- Supports a steel shelf that stands out from two upright posts in a buggy's frame and carries the inner ends of the wheels' steering or toe links.
- Measured from the corner where the shelf's underside meets the post's face: the shelf runs out horizontally, the post runs down vertically, at 90°.
- The shelf is 10 mm plate. The post is 45 mm square tube with 5 mm corner radii; this piece stands 14 mm inboard of the post's centre.
- The links pull the shelf down with up to 2.3 kN per post, 142 mm out from the post: 330 N m.
- Outdoor use, with vibration.
- Twelve a year.

A triangle in the corner turns the shelf's bending into push and pull along two welds. Each leg is 60 mm long, which shortens the shelf's free reach from 142 to 82 mm.

The piece is 6 mm S355, cut flat by laser and welded to both neighbours. Its throat, from the cut inner corner to the sloping edge, is 42.4 mm. Even if it took the whole 330 N m alone, the stress would be 330,000 / (6 × 42.4² / 6) = 184 MPa, well under the yield of 355 MPa. The two tips are cut off square, 8 mm wide, because a sharp point would burn away as the weld runs round it.

The inner corner is cut off by 8 mm along each leg. The shelf is welded to the post first, and a bead of about 4 mm then fills the corner where this piece must sit; a sharp corner would hold it about 2 mm off both neighbours. The cut clears the bead and leaves 52 mm of each leg to weld.

At 14 mm off centre, the 6 mm thickness still stands on the flat of the post, just inside its rounded corner.

The part in CadQuery (millimetres):

```python
"""Shelf knee."""

import cadquery as cq

TAB_T = 6

# The inner corner is cut off to clear the weld between shelf and post
result = (
    cq.Workplane("XY")
    .polyline([(0, -8), (0, -60), (8, -60), (60, -8), (60, 0), (8, 0)])
    .close()
    .extrude(TAB_T)
)
```
